- Drives the first wheel of a gear unit from a servo motor's shaft, 4,000 rpm, both ways.
- Tooth data fixed by the wheel: 14 teeth, normal module 0.8, 20° pressure angle, 15° left-hand helix, profile shift +0.3.
- Datum: the shaft's front face. The wheel covers 1.5 to 18.5 mm in front of it.
- Shaft: 18 mm across at that face, 20 mm further back, with a 10 H5 bore 30 mm deep, its mouth eased by 0.8 mm.
- Peak torque 9 N m, which loads the teeth sideways with 1,660 N.
- Runs in gear oil.
- Needed: 3,000 a year.

Small teeth under 9 N m need a hard skin on a tough core, so the material is 16MnCr5, case-hardened. The blank is turned, then hobbed and ground on the shank between the same two centres, which keeps teeth and shank concentric. In a plain 90° cone a 60° centre would touch only with its point, so both ends have 60° centre holes, whose pilots keep the point free: 4 mm across with a 1.6 mm pilot in front, and 3 mm across with a 1.25 mm pilot in the shank.

The teeth are 20 mm long, so they overlap the wheel by 1.5 mm at each end. They run right up to the shaft's face. The hob can leave there only if the shank is no thicker than the tooth root, 10.08 mm, so the shank is 10.03 mm.

It is pressed in over 28 mm. At the loosest fit, 0.016 mm, the pressure is about 124 MPa. With friction of 0.08 that holds some 40 N m, four times the peak.

Bending is the tighter case: 1,660 N × 10.8 mm / 99 mm³ = 181 MPa at the mouth of the bore, reversing every turn, and the helix's thrust adds some 15 MPa. A 0.8 mm fillet there, with no relief groove, keeps the notch mild.

The part in CadQuery (millimetres):

```python
"""Pinion."""

import math
import cadquery as cq

PINION_MODULE, PINION_TEETH, PINION_SHIFT, PINION_HELIX = 0.8, 14, 0.3, -15
PINION_L = 20
PINION_TIP_D = PINION_MODULE * (PINION_TEETH / math.cos(math.radians(PINION_HELIX)) + 2 + 2 * PINION_SHIFT)
PINION_CENTRE_D, PINION_PILOT_D = 4, 1.6  # 60 degree centre holes, here and in the shank, for hobbing and grinding
SHANK_D, SHANK_L, SHANK_PRESS, SHANK_FILLET_R = 10, 28, 0.03, 0.8  # as thick as the teeth's root, no relief; h5 in H5
SHANK_CENTRE_D, SHANK_PILOT_D = 3, 1.25


def tan(degrees):
    return math.tan(math.radians(degrees))


def polar(radius, degrees):
    return (radius * math.cos(math.radians(degrees)), radius * math.sin(math.radians(degrees)))


def section(*points):
    """Half section of a round piece, from (diameter, z) points."""
    return cq.Workplane("XZ").polyline([(d / 2, z) for d, z in points]).close()


def gear_face(module, teeth, shift=0, helix=0, thicker=0, addendum=1, dedendum=1.25):
    """Cross section of an involute gear of 20 degrees, with a tooth on +x."""
    slant = math.cos(math.radians(helix))
    pitch, pressure = module * teeth / slant / 2, math.atan(tan(20) / slant)
    base, tip, root = pitch * math.cos(pressure), pitch + module * (addendum + shift), pitch - module * (dedendum - shift)

    def half_tooth(r):
        roll = math.acos(min(base / r, 1))
        return math.degrees((math.pi / 2 + 2 * shift * tan(20)) / teeth + thicker / pitch / 2 + math.tan(pressure) - pressure - math.tan(roll) + roll)

    radii = (root, (root + tip) / 2, tip)
    outline = cq.Workplane("XY").moveTo(*polar(root, -half_tooth(root)))
    for k in range(teeth):
        mid = k * 360 / teeth
        up, down = ([polar(r, mid + side * half_tooth(r)) for r in radii] for side in (-1, 1))
        outline = (
            outline.threePointArc(up[1], up[2])
            .threePointArc(polar(tip, mid), down[2])
            .threePointArc(down[1], down[0])
            .threePointArc(polar(root, mid + 180 / teeth), polar(root, mid + 360 / teeth - half_tooth(root)))
        )
    return outline.close()


def pinion_outline(shank_d):
    """The turned blank; z = 0 is the shoulder that seats on the shaft's end."""
    return [(PINION_TIP_D - 1.2, -PINION_L), (PINION_TIP_D, 0.6 - PINION_L), (PINION_TIP_D, 0), (shank_d, 0), (shank_d, SHANK_L - 1), (shank_d - 1, SHANK_L)]


def centre_hole(d, pilot_d, end_z, way):
    """Outline of a 60 degree centre hole, from its mouth at end_z to the pilot's point; way is 1 toward +z, -1 toward -z."""
    cone_z = end_z + way * (d - pilot_d) / 2 / tan(30)
    return [(d, end_z), (pilot_d, cone_z), (pilot_d, cone_z + way * 1.2 * pilot_d), (0, cone_z + way * 1.5 * pilot_d)]


length = PINION_L + SHANK_FILLET_R  # the gaps run out through the fillet
twist = math.degrees(2 * length * math.sin(math.radians(PINION_HELIX)) / (PINION_MODULE * PINION_TEETH))
shank_d = SHANK_D + SHANK_PRESS

teeth = (
    gear_face(PINION_MODULE, PINION_TEETH, PINION_SHIFT, PINION_HELIX)
    .twistExtrude(length, twist)
    .translate((0, 0, -PINION_L))
)
tip_chamfer = section(
    (PINION_TIP_D - 1.4, -PINION_L - 0.1), (PINION_TIP_D + 1, 1.1 - PINION_L), (PINION_TIP_D + 1, -PINION_L - 0.1)
).revolve()
shoulder = (
    cq.Workplane("XZ")
    .moveTo(shank_d / 2 + SHANK_FILLET_R, 0)
    .lineTo(shank_d / 2 + SHANK_D, 0)
    .lineTo(shank_d / 2 + SHANK_D, SHANK_D)
    .lineTo(shank_d / 2, SHANK_D)
    .lineTo(shank_d / 2, SHANK_FILLET_R)
    .tangentArcPoint((shank_d / 2 + SHANK_FILLET_R, 0), relative=False)
    .close()
    .revolve()
)
shank = section(
    (0, SHANK_FILLET_R),
    (shank_d, SHANK_FILLET_R),
    *pinion_outline(shank_d)[4:],
    *centre_hole(SHANK_CENTRE_D, SHANK_PILOT_D, SHANK_L, -1),
).revolve()
pinion_centre = section((0, -PINION_L), *centre_hole(PINION_CENTRE_D, PINION_PILOT_D, -PINION_L, 1)).revolve()

result = teeth.cut(tip_chamfer).cut(shoulder).union(shank).cut(pinion_centre)
```
